Two of these stand upright in a drone's tail, 100 mm apart, and carry the rear wing and the engine's firewall. At 60 aircraft we need 120 a year.

Datum: y aft from the nose, z up from the floor.

- Tail frame, 3 mm, centred at y 1300, and firewall, 6 mm, at y 1637. Both have slots for tabs 20 mm high at z 312 and 380, 6.2 mm wide.
- Wing socket: a 29 mm carbon tube crossing at y 1345, z 409, bonded in.
- A 3 mm floor with its underside at z 285; tabs 24 mm wide at y 1350 and 1580.
- A 6 mm deck with its underside at z 410; tabs 24 mm wide at y 1495 and 1605.
- The cover above leaves room up to z 445 in front and 428 behind.

A full roll command in hover can put 1.3 kN upward on one keel at the socket, if nothing else shares it. Fuel and water may reach it.

Everything here crosses a flat plate at right angles, so the keel is 6 mm birch plywood, laser cut, with the floor, deck and frames located by slots and tabs. Varnish keeps petrol and water out.

It nearly fills the height on offer: 155 mm at the front, where the wing socket is, and 137 mm at the firewall. The socket's hole is 29.2 mm. At 1.3 kN the tube bears on the wood with 1300 / (29 × 6) = 7.5 MPa. The narrowest place round the hole is the 12 mm above it. Two shear planes of 12 × 6 mm there would see 9 MPa, close to what the plywood stands, so the bond right round the tube matters and this joint should be load tested.

Three windows take out weight. At least 17 mm is left between them, and nearly 22 mm between the first one and the socket. Their corners have radii of 18 and 20 mm.

CAD program (OpenSCAD, mm):

```openscad
// Rear keel. Carries the rear wing's socket and the firewall; drawn in y and z.

$fn = 96;

PLY = 3;
THICK_PLY = 6;
PLAY = 0.2;  // tabs, tubes and units in their holes
TAIL_FRAME_Y = 1300;
FIREWALL_Y = 1637;
REAR_KEEL_TABS = [312, 380];
KEEL_TAB = 20;
FLOOR_Z = 285;
FLOOR_TABS = [1350, 1580];
DECK_Z = 410;
DECK_FRONT = 1470;
DECK_TABS = [1495, 1605];
DECK_TAB = 24;
SOCKET = 29;

// Rear wing
joiner_y = 1345;
chord_z = 405;
incidence = 2;
joiner_z = 4.2;

front = TAIL_FRAME_Y + PLY / 2;
rear = FIREWALL_Y - THICK_PLY / 2;
bottom = FLOOR_Z;

// y and z in the aircraft of a point in the rear wing's section.
module on_wing(y, z) {
    translate([joiner_y, chord_z]) rotate(-incidence) translate([y, z]) children();
}

module rounded_rectangle(width, height, r) {
    offset(r = r) square([width - 2 * r, height - 2 * r], center = true);
}

module tab_holes(tabs, z, thick) {
    for (y = tabs)
        translate([y, z + thick / 2])
            square([DECK_TAB + PLAY, thick + PLAY], center = true);
}

module outline() {
    polygon([
        [front, bottom], [rear, bottom], [rear, DECK_Z + 12],
        [DECK_FRONT, DECK_Z + 14], [front, 440]
    ]);
    // each strip ends in a tab in the tail frame and one in the firewall
    for (z = REAR_KEEL_TABS)
        translate([TAIL_FRAME_Y - PLY / 2, z - KEEL_TAB / 2])
            square([FIREWALL_Y - TAIL_FRAME_Y + (PLY + THICK_PLY) / 2, KEEL_TAB]);
}

module keel() {
    linear_extrude(height = THICK_PLY, center = true)
        difference() {
            outline();
            on_wing(0, joiner_z) circle(d = SOCKET + PLAY);
            tab_holes(FLOOR_TABS, FLOOR_Z, PLY);
            tab_holes(DECK_TABS, DECK_Z, THICK_PLY);
            translate([1358, 338]) rounded_rectangle(76, 70, 18);
            for (y = [1460, 1567])
                translate([y, 348]) rounded_rectangle(90, 92, 20);
        }
}

keel();
```
